Please design the long member that ties together the cross frames of a raised maintenance walkway and carries its railing posts. The frames are 12 mm plates, 1,249 mm apart. They will be cut out to suit your section, up to 50 mm square. Each member fills a 5,000 mm bay and butts against the next one.

Posts are welded to its side wherever they fall. The worst load is 1,830 N sideways, midway between two frames; it comes from 500 N on the handrail. At other times a person's 1,500 N may act downward. Everything is welded in place indoors and painted afterwards. We need 110 a year.

The load can come from the side or from above, and posts land anywhere, so I want equal strength both ways and flat faces all along. A square tube gives both. An angle or channel would twist under a post welded to one side.

I take 40 × 40 × 3 mm in S235, which welds without preparation. Treated as a simple span, the moment is 1,830 × 1,249 / 4 = 571 N m. With a section modulus of about 4,660 mm³ that makes 123 MPa, against 235 at yield. The tube fits the 50 mm limit on the frames' cut-outs.

The piece is sawn square to 5,000 mm and has no holes: frames, posts and decks are all welded to it, so nothing has to line up along its length.

The part in FreeCAD (millimetres):

```python
"""Stringer."""

import FreeCAD as App
import Part
from FreeCAD import Vector

DECK_LENGTH = 5000
TUBE, TUBE_WALL = 40, 3


def pad(size, z0, z1):
    """Extrudes a rectangle (length, width, corner radius) from z0 to z1."""
    w, h, radius = size
    box = Part.makeBox(w, h, z1 - z0, Vector(-w / 2, -h / 2, z0))
    corners = [e for e in box.Edges if e.BoundBox.ZLength > (z1 - z0) / 2]
    return box.makeFillet(radius, corners)


def box_tube(w, h, wall, length):
    outer = pad((w, h, 2 * wall), 0, length)
    inner = pad((w - 2 * wall, h - 2 * wall, wall), 0, length)
    return outer.cut(inner)


length = DECK_LENGTH
wall = TUBE_WALL

result = box_tube(TUBE, TUBE, wall, length)
Part.show(result)
```
